- A robot's shoulder needs a fixed stop for its backward swing. This part holds the rubber pad that the arm comes down on.
- Datum: a machined seat on the turret, 43 mm across, level, with an M12 thread 24 deep in its centre.
- The pad is 30 mm across and 11 thick, and has an M10 stud 12 long. Its underside must stand 182 mm above the seat, on the same axis.
- Load: the shoulder drive leaning on the stop at its peak, 7.8 kN m at a lever of 223 mm, is 35 kN downward. The arm's lug ends above the pad's centre line, so it bears on only one half of the pad. The arm also slides a little across the pad as it lands; that side force is not known.
- Indoors. One per robot, 300 a year.

A short column with a thread in each end does this job, so it is sawn from 40 mm bright S235 bar, faced square at both ends to 182 mm, and tapped. The outside needs no turning.

The diameter nearly fills the 43 mm seat, which gives the widest foot against tipping. The lower thread is M12, 24 deep, for a stud into the turret; the upper is M10, 16 deep, which leaves 4 mm beyond the pad's stud.

In compression the section beside the lower thread carries 35 kN / 1,170 mm² = 30 MPa. On half the pad the load acts about 6.4 mm off the axis, which adds 35 kN x 6.4 mm / 6,280 mm³ = 36 MPa of bending. That makes 66 MPa, against a yield of 225 MPa. A lug 15 mm longer would cover the pad and take most of this bending away. The side force is the open question: each kilonewton on the pad's face adds 193 N m / 6,280 mm³ = 31 MPa at the foot, and also pulls on the stud. It has to be measured before the post is released.

CAD program (CadQuery, mm):

```python
"""Stop post."""

import cadquery as cq

REAR_STOP_D = 40
REAR_STOP_Z = (365, 547)
PITCH = {10: 1.5, 12: 1.75}


def pilot(m, depth):
    """The diameter and depth of the drilled hole."""
    return round(m - PITCH[m] + 0.01, 1), depth + 3 * PITCH[m]


REAR_STOP_L = REAR_STOP_Z[1] - REAR_STOP_Z[0]


def make_stop_post():
    """The shoulder's rear stop, from its foot up: the arm's lug comes down on its pad."""
    top_d, top_depth = pilot(10, 16)
    foot_d, foot_depth = pilot(12, 24)
    return (
        cq.Workplane("XY")
        .circle(REAR_STOP_D / 2)
        .extrude(REAR_STOP_L)
        .faces(">Z")
        .workplane()
        .cboreHole(top_d, 10, 16, top_depth)
        .faces("<Z")
        .workplane()
        .cboreHole(foot_d, 12, 24, foot_depth)
    )


result = make_stop_post()
```
